Needed: the lower half of a pool robot's lid, which joins the lid's top to the deck and closes the debris space above the filter basket. Datum: floor z 0, front-wheel axis y 0, y rearward, x from the centre, mm.

The deck is at z 147. The basket's flange lies on it, x ±111, back to y 105, top at z 149.5. The lid's top meets the skirt along a line at z 172 at y -12, 193 at 33, 200 at 75 and 202.5 at 125, where it is ±96 wide. Its four bosses, 6 across, end at (±80, 60), z 196.7 and (±86, 116), z 201.3. Its roof inside is at about z 232 over y 99. The space must be closed behind the basket, at y 99, yet let air out at the top.

At the rear the skirt ends on a plane rising rearward at 52° from y 106, z 147. The joint to the top is cemented. Sun and chlorinated water; 20,000 a year.

The joint is cemented, and ASA takes solvent cement as well as sun, so that is the material, in a 2.5 mm wall. It is injection moulded. Under the nose the skirt draws in to a neck, and a slide forms that.

The foot ends at z 147.3, so it clears the deck by 0.3 and the basket's flange carries the lid. It is wider than the flange at the front and the sides.

Four ears inside take the top's bosses in sockets 1 mm deep. These locate the halves, and a 2.9 mm screw through each ear closes the joint while the cement sets.

The bulkhead at y 99 is part of the same moulding. It stands on the flange and rises past the joint into the top's roof. It is 2.8 thick near the joint, where it starts to stand free of the side walls, and thinner toward both ends. A notch 24 wide at its upper edge, from z 228.5, lets the air out.

The flange ends at x ±111, and the side walls stand at about ±120. With its foot level on the flange all the way across, the bulkhead would leave a gap 9 wide and 2.5 high over the deck on each side, and debris could pass. So from x ±111.5 out to the side walls it runs down to z 147.3, like the skirt's foot. That leaves 0.5 beside the flange and 0.3 over the deck.

The part in FreeCAD (millimetres):

```python
"""Lid skirt."""

import FreeCAD as App
import Part
from FreeCAD import Vector
from math import hypot, radians, sin, tan

SIDES = (1, -1)
wall = 2.5
deck_z = 147
seam_y, seam_angle = 106, 52  # the lid parts from the tail along this plane
lid_columns = [
    ((0, -16, 169), (0, -11, 184)), ((34, -12, 172), (27, -5, 187)), ((63, 3, 180), (50, 11, 197)), ((84, 33, 193), (67, 43, 215)),
    ((92, 75, 200), (73, 80, 228)), ((96, 125, 203), (74, 125, 232)), ((94, 185, 205), (70, 185, 232)),
]
lid_rim = [(-24, 163), (-12, 172), (3, 180), (33, 193), (75, 200), (125, 202.5), (190, 204)]
lid_field = [(-26, 173, 14), (6, 195, 14), (35, 214.5, 12), (62, 226.5, 8), (92, 234, 7), (125, 237, 7), (158, 236.7, 8), (195, 234.5, 8)]  # y, z, fall at the sides
skirt_columns = [
    ((0, -9), (0, -5, 157)), ((58, -9), (33, -3, 159)), ((101, -2), (60, 8, 163)), ((114, 30), (85, 35, 174)),
    ((121, 73), (102, 75, 181)), ((126, 125), (106, 125, 184)), ((126, 185), (105, 185, 186)),
]
lid_ears = [(80, 60), (86, 116)]
lid_gap = 0.4
basket_rear = 96


def slab(points, x0, x1):
    """The (y, z) outline, run across from x0 to x1."""
    corners = [Vector(x0, y, z) for y, z in points]
    return Part.Face(Part.makePolygon([*corners, corners[0]])).extrude(Vector(x1 - x0, 0, 0))


def block(x0, x1, y0, y1, z0, z1):
    return Part.makeBox(abs(x1 - x0), abs(y1 - y0), abs(z1 - z0), Vector(min(x0, x1), min(y0, y1), min(z0, z1)))


def oblong(x0, x1, y0, y1, z):
    return Part.makePolygon([Vector(x0, y0, z), Vector(x1, y0, z), Vector(x1, y1, z), Vector(x0, y1, z), Vector(x0, y0, z)])


def level(line, y):
    """The height at y of the straight line through two (y, z) points."""
    (y0, z0), (y1, z1) = line
    return z0 + (z1 - z0) * (y - y0) / (y1 - y0)


def seam_at(z, gap=0):
    return seam_y + (z - deck_z) / tan(radians(seam_angle)) + gap / sin(radians(seam_angle))


def sculpt(rows, planes, inset=0, ruled=False):
    """A loft through flat rows of points. Each row runs counter-clockwise and is closed by a line.
    With inset it is the room inside a wall of that thickness."""

    def rate(points, k):
        steps = [(b - a) for a, b in zip(points[max(k - 1, 0):], points[max(k, 1):k + 2])]
        return sum((s * (1 / s.Length**2) for s in steps), Vector()).normalize()

    def moved(i, k):
        up, flat = rate([row[k] for row in rows], i), planes[i]
        normal = rate(rows[i], k).cross(up).normalize()
        way = normal - flat * normal.dot(flat)
        return rows[i][k] - way * (inset / way.dot(way))

    middle, run = rows[len(rows) // 2], [0.0]
    for p, q in zip(middle, middle[1:]):
        run.append(run[-1] + (q - p).Length)

    wires = []
    for i, row in enumerate(rows):
        points = [moved(i, k) for k in range(len(row))] if inset else row
        curve = Part.BSplineCurve()
        curve.interpolate(Points=points, Parameters=run)
        wires.append(Part.Wire([curve.toShape(), Part.makeLine(points[-1], points[0])]))
    return Part.makeLoft(wires, True, ruled, False, 8)


def across(half):
    """A row of points from the -X side through the middle to the +X side, from its half that starts in the middle."""
    return [*(Vector(-p.x, p.y, p.z) for p in reversed(half) if p.x), *half]


def canopy(columns, planes, inset, bow=0.7):
    """The shoulder that leans in from a rim to a crest, through rows on planes (z at y = 0, slope)."""
    rows = []
    for z0, slope in planes:
        half = []
        for rim, crest in columns:
            rim, run = Vector(*rim), Vector(*crest) - Vector(*rim)
            t = (z0 + slope * rim.y - rim.z) / (run.z - slope * run.y)
            p = rim + run * (bow * t if t < 0 else bow * t + (1 - bow) * t * t if t < 1 else 1 + (2 - bow) * (t - 1))
            half.append(Vector(p.x, p.y, z0 + slope * p.y))
        rows.append(across(half))
    return sculpt(rows, [Vector(0, -slope, 1).normalize() for _, slope in planes], inset)


def field(rows, inset):
    """All that lies under a crowned top."""
    wires = []
    for k, (y, z, fall) in enumerate(rows):
        a, b = rows[max(k - 1, 0)], rows[min(k + 1, len(rows) - 1)]
        z -= inset * hypot(1, (b[1] - a[1]) / (b[0] - a[0]))
        right, left = Vector(105, y, z - fall), Vector(-105, y, z - fall)
        crown = Part.Arc(right, Vector(0, y, z), left).toShape()
        rest = Part.makePolygon([left, Vector(-105, y, 130), Vector(105, y, 130), right])
        wires.append(Part.Wire([crown, *rest.Edges]))
    return Part.makeLoft(wires, True, False, False, 8)


def under_curve(points, x0, x1, low):
    """All that lies between a smooth (y, z) curve and the height low."""
    points = [Vector(x0, y, z) for y, z in points]
    curve = Part.BSplineCurve()
    curve.interpolate(points)
    rest = Part.makePolygon([points[-1], Vector(x0, points[-1].y, low), Vector(x0, points[0].y, low), points[0]])
    return Part.Face(Part.Wire([curve.toShape(), *rest.Edges])).extrude(Vector(x1 - x0, 0, 0))


def behind_seam(gap):
    return slab([(seam_at(130, gap), 130), (300, 130), (300, 260), (seam_at(260, gap), 260)], -140, 140)


def lid_body(inset):
    planes = [(163, 0.15), (175, 0.19), (187, 0.22), (199, 0.24), (212, 0.25)]
    return canopy(lid_columns, planes, inset).common(field(lid_field, inset))


def skirt_body(inset=0):
    foot, neck, head = [], [], []
    for (base, waist), (rim, _) in zip(skirt_columns, lid_columns):
        base, waist, rim = Vector(*base, deck_z), Vector(*waist), Vector(*rim)
        foot.append(base + (base - waist) * (2 / (waist.z - deck_z)))
        neck.append(waist)
        head.append(waist + (rim - waist) * ((190 + 0.2 * waist.y - waist.z) / (rim - waist).dot(Vector(0, -0.2, 1))))
    planes = [Vector(0, 0, 1), Vector(0, -0.2, 1).normalize(), Vector(0, -0.2, 1).normalize()]
    return sculpt([across(half) for half in (foot, neck, head)], planes, inset, ruled=True)


def ear_seat(y):
    return level(lid_rim[3:5] if y < lid_rim[4][0] else lid_rim[4:6], y) - 0.8


def skirt_bulkhead():
    """The wall that closes the hood behind the basket; it is thickest at the rim."""
    y, rows = basket_rear + 3, ((deck_z + 0.3, 0.88), (201.4, 1.4), (236, 1.05))
    return slab([*((y + half, z) for z, half in rows), *((y - half, z) for z, half in reversed(rows))], -130, 130)


def skirt_ears(high):
    ears = []
    for x, y in lid_ears:
        for s in SIDES:
            ear = block(s * (x - 4.8), s * (x + 16), y - 4.8, y + 4.8, ear_seat(y) - 2, ear_seat(y) - 2 + high)
            ears.append(ear.makeFillet(4, [e for e in ear.Edges if e.BoundBox.ZLength > high / 2]))
    return ears


skirt = skirt_body().cut(skirt_body(wall))
mid_wall = skirt_body(wall / 2)

# Four ears take the top's bosses in their sockets; the screws close the seam while its cement sets
for ear in skirt_ears(3):
    skirt = skirt.fuse(ear.common(mid_wall))
for x, y in lid_ears:
    for s in SIDES:
        seat = Vector(s * x, y, ear_seat(y))
        skirt = skirt.cut(Part.makeCylinder(1.6, 4, seat - Vector(0, 0, 3)))
        skirt = skirt.cut(Part.makeCone(3.08, 3.2, 8, seat))

# The bulkhead rises to the rim within the skirt, and on into the lid
skirt = skirt.fuse(skirt_bulkhead().common(mid_wall))
skirt = skirt.common(under_curve(lid_rim, -140, 140, deck_z + 0.3))
skirt = skirt.cut(behind_seam(-lid_gap))
wall_high = skirt_bulkhead().common(lid_body(wall + 0.2)).common(block(-140, 140, 0, 200, 199, 250))
skirt = skirt.fuse(wall_high).removeSplitter()

skirt = skirt.cut(block(-111.5, 111.5, basket_rear, basket_rear + 6, deck_z, deck_z + wall))  # room for the basket's flange; beside it the bulkhead reaches down to the deck
flare = (240 - 228.5) * tan(radians(3))
vent = Part.makeLoft([
    oblong(-12, 12, basket_rear, basket_rear + 6, 228.5),
    oblong(-12 - flare, 12 + flare, basket_rear - flare, basket_rear + 6 + flare, 240),
], True, True)
skirt = skirt.cut(vent)  # vents the hood as the robot sinks

result = skirt.removeSplitter()
Part.show(result)
```
